Seal for the front glass of an outdoor floodlight, to IP65. One lies behind the glass and an identical one, turned over, in front. Heights are from the housing's flat flange.

- Glass: 181 x 139 mm, 4 mm thick, corners of 25.5 mm radius.
- A lip on the flange surrounds glass and seals: 184 x 142 mm inside, corners of 27 mm radius, 7 mm high.
- The frame's underside comes down to 8.8 mm and stops there, metal on metal.
- Four M4 screws, 184 x 132 mm apart, pull the frame down. It is a thin casting that bows easily.
- Nothing may cover the middle 170 x 128 mm.
- The glass must not touch metal at its faces or edge.
- Hot lamp, cold rain, sunlight. 40,000 a year.

The gap fixes the squeeze: (8.8 - 4) / 2 = 2.4 mm is left for each gasket. Made 3 mm thick, it is squeezed by 0.6 mm, or 20%.

To spare the frame, the sealing strip under the glass is only 2.5 mm wide, in silicone of 40 Shore A, which also stands heat and sun. Its area is about 588 x 2.5 = 1,470 mm². With a modulus near 1.7 MPa, 20% of squeeze would take about 500 N if the rubber could spread freely. A long strip can't spread lengthwise, and friction holds its faces, so it takes about twice that: some 1,000 N, or 250 N per screw.

A rim 1.3 mm thick stands round the glass's edge and keeps it off the lip. It is 4.3 mm high, so the rims of the two gaskets end 0.2 mm apart and don't take the load off the seals. The outside, 183.8 x 141.8 mm, drops into the lip with 0.1 mm to spare, and centres the glass.

The stepped section rules out cutting it from sheet, so it is compression moulded in one piece, with no joint to leak.

CAD program (FreeCAD, mm):

```python
"""Gasket. Narrow and soft (40 Shore A), to spare the frame. One lies on each side of the glass and round its edge."""

import FreeCAD as App
import Part
from FreeCAD import Vector

TUB_W = 170
TUB_H = 128
TUB_R = 20
SEAL_W = 7
GLASS_T, GLASS_OUT, GASKET_W, GASKET_T, SQUEEZE = 4, 5.5, 2.5, 3, 0.6
CEILING = GLASS_T + 2 * (GASKET_T - SQUEEZE)


def round_tub(out, z, height):
    """A slab that follows the mouth of the housing, so much further out."""
    width, depth = TUB_W + 2 * out, TUB_H + 2 * out
    slab = Part.makeBox(width, depth, height, Vector(-width / 2, -depth / 2, z))
    upright = [e for e in slab.Edges if abs(e.tangentAt(e.FirstParameter).z) > 0.9]
    return slab.makeFillet(TUB_R + out, upright)


result = (
    round_tub(SEAL_W - 0.1, 0, CEILING / 2 - 0.1)
    .cut(round_tub(GLASS_OUT + 0.1, GASKET_T, GLASS_T))
    .cut(round_tub(GLASS_OUT - GASKET_W, 0, GASKET_T))
)
Part.show(result)
```
